- Holds the tail rotor's axle under the tail of a toy helicopter.
- Datum: the centre of that axle, which lies across the toy. It is a cross axle, 4.8 mm over arms 1.8 mm thick, pushed in 7.95 mm from a face 4.0 mm right of the datum. It must not turn or slip out.
- The tail plate's underside is 4.0 mm above the datum. Two smooth snap pins, 4.65 mm across, come 7.95 mm down from it, 8 and 16 mm ahead of the axle. Their collars (5.8 x 0.75 mm) and lips (5.5 mm) need counterbores of 6.2 x 0.8 mm.
- The rotor turns 4.1 mm right of the datum, and the deck's end face is 20 mm ahead.
- The toy may be lifted here: 0.8 N, up or down, at the axle.
- 20,000 a year; indoor toy.

Two pins upright and one axle across call for a block with holes at right angles. It is 8 mm high and 8 mm wide over the axle, and its front end stops 0.2 mm short of the deck.

The upright half is a plain beam with two pin holes. Pulled down at the axle, it levers about the far pin and loads the near one with 0.8 x 16 / 8 = 1.6 N, which is little for a snap pin.

The axle half is a sleeve with 7.4 mm flanges and a 6.7 mm waist. Its cross hole grips one pair of arms by 0.07 mm, and windows above and below let it spring. Two 1.2 mm cheeks and a small web tie it to the beam, so the sleeve is not stiffened by a solid block.

I mould it in ABS. The two mould halves form the pin holes and the pockets between them; two slides form the cheeks and meet in the axle hole.

The model, in build123d:

```python
"""Tail carrier. Cross block of three modules: an axle hole along x at the origin, two pin holes along z."""

import math
from functools import cache
from build123d import *

PITCH = 8.0
BEAM = 8.0
BEAM_R = 3.8
HOLE_D, CORE_DRAFT = 4.85, 0.6  # where two core pins meet; the hole opens to 4.9 at its ends
CBORE_D, CBORE_H, CBORE_CORNER = 6.2, 0.8, 0.15  # the standard's counterbore, for a pin's collar or lip
RING_R = BEAM_R  # boss round a pin hole
AXLE_D, ARM = 4.8, 1.8
AXLE_GRIP = 0.07  # an axle is this much larger than its hole over one pair of arms, where the hole can spring
AXLE_PLAY = 0.1  # over the other pair, and across each arm
SOCKET_R, SOCKET_ARM = (AXLE_D - AXLE_GRIP) / 2, ARM + AXLE_PLAY
CROSS_FILLET = 0.3
WALL, DRAFT = 1.1, 1.0  # walls thick enough to fill in ABS
POCKET_R = 0.25
SLOT_W = 1.0
FLANGE_R, FLANGE_H = 3.7, 1.2
WAIST_R = 3.35  # leaves at least 0.9 over the axle's arms, a little less than WALL
WINDOW_L = 4.4
RAIL_POCKET = 2.8


def turned(*points):
    """A solid of revolution about z from (radius, z) corners."""
    with BuildPart() as solid:
        with BuildSketch(Plane.XZ):
            with BuildLine():
                Polyline(*points, close=True)
            make_face()
        revolve(axis=Axis.Z)
    return solid.part


def drafted(sketch, height):
    """The sketch raised from z = 0, narrowing by the draft."""
    solids = []
    for face in sketch.faces():
        with BuildPart() as prism:
            extrude(face, height, dir=(0, 0, 1))
            draft(prism.faces().filter_by(Axis.Z, reverse=True), Plane.XY, DRAFT)
        solids.append(prism.part.solid())
    return Part(solids)


def drafted_both_ways(outline, height):
    """A slab that is widest at its middle plane, where the mould parts."""
    with BuildPart() as slab:
        add(drafted(outline, height / 2))
        mirror(about=Plane.XY)
    return slab.part


@cache
def cross(across, arm, root=CROSS_FILLET):
    """The section of a cross axle, or of its hole."""
    with BuildSketch() as section:
        Rectangle(2 * across, arm)
        Rectangle(arm, 2 * across)
        Circle(across / 2, mode=Mode.INTERSECT)
        fillet(section.vertices().sort_by_distance((0, 0, 0))[:4], root)
    return section.sketch


@cache
def axle_hole():
    """It grips the two arms along y by their tips, and is free to spring oval."""
    with BuildSketch() as hole:
        Circle((AXLE_D + AXLE_PLAY) / 2)
        Rectangle(2 * AXLE_D, SOCKET_ARM, mode=Mode.INTERSECT)
        add(cross(2 * SOCKET_R, SOCKET_ARM))
    return hole.sketch


@cache
def pin_hole(length):
    """A pin hole along z, with a counterbore at each end for a collar or a lip."""
    end, land = length / 2, length / 2 - CBORE_H
    mouth = HOLE_D / 2 + land * math.tan(math.radians(CORE_DRAFT))
    floor = CBORE_D / 2 - CBORE_H * math.tan(math.radians(2 * DRAFT))
    half = [(mouth, land), (floor - CBORE_CORNER, land), (floor, land + CBORE_CORNER), (CBORE_D / 2, end), (0, end)]
    return turned(*[(r, -z) for r, z in reversed(half)], (HOLE_D / 2, 0), *half)


def spool():
    """Two flanges and a waist along z, one module long."""
    end, inner = BEAM / 2, BEAM / 2 - FLANGE_H
    return turned((0, -end), (FLANGE_R, -end), (FLANGE_R, -inner), (WAIST_R, -inner), (WAIST_R, inner), (FLANGE_R, inner), (FLANGE_R, end), (0, end))


def beam_pockets(holes):
    """The recesses between neighbours in a row of holes, each (x, y, radius of its boss)."""
    with BuildSketch() as pockets:
        for (x0, y0, _), (x1, y1, _) in zip(holes, holes[1:]):
            with Locations(((x0 + x1) / 2, (y0 + y1) / 2)):
                Rectangle(PITCH, 2 * (BEAM_R - WALL), rotation=90 * (x0 == x1))
        for x, y, r in holes:
            with Locations((x, y)):
                Circle(r, mode=Mode.SUBTRACT)
        fillet(pockets.vertices(), POCKET_R)
    return pockets.sketch


with BuildSketch() as outline:
    with Locations((0, -1.5 * PITCH)):
        SlotCenterToCenter(PITCH, 2 * BEAM_R, rotation=90)
    with Locations((0, -PITCH)):
        Rectangle(2 * BEAM_R, PITCH / 2, align=(Align.CENTER, Align.MIN))
pocket = beam_pockets([(0, -2 * PITCH, RING_R), (0, -PITCH, RING_R)])
with BuildPart() as carrier:
    add(drafted_both_ways(outline.sketch, BEAM))
    with Locations(*[Rot(0, turn, 0) * Pos(0, 0, -BEAM / 2) for turn in (0, 180)]):
        add(drafted(pocket, RAIL_POCKET), mode=Mode.SUBTRACT)
    add(spool(), rotation=(0, 90, 0))
    with BuildSketch() as cheeks:
        with Locations((0, -PITCH / 2 + WALL / 2)), GridLocations(BEAM - FLANGE_H, 0, 2, 1):
            Rectangle(FLANGE_H, PITCH - WALL)
    extrude(amount=WAIST_R, both=True)
    with Locations((0, -PITCH / 2 + WALL / 2)):
        Box(BEAM - 2 * FLANGE_H, 2 * WALL, 2 * WALL)
    with Locations((0, -PITCH), (0, -2 * PITCH)):
        add(pin_hole(BEAM), mode=Mode.SUBTRACT)
    extrude(Plane.YZ * axle_hole(), BEAM, both=True, mode=Mode.SUBTRACT)
    with BuildSketch():
        SlotOverall(WINDOW_L, SLOT_W)
    extrude(amount=BEAM, both=True, mode=Mode.SUBTRACT)

result = carrier.part
```
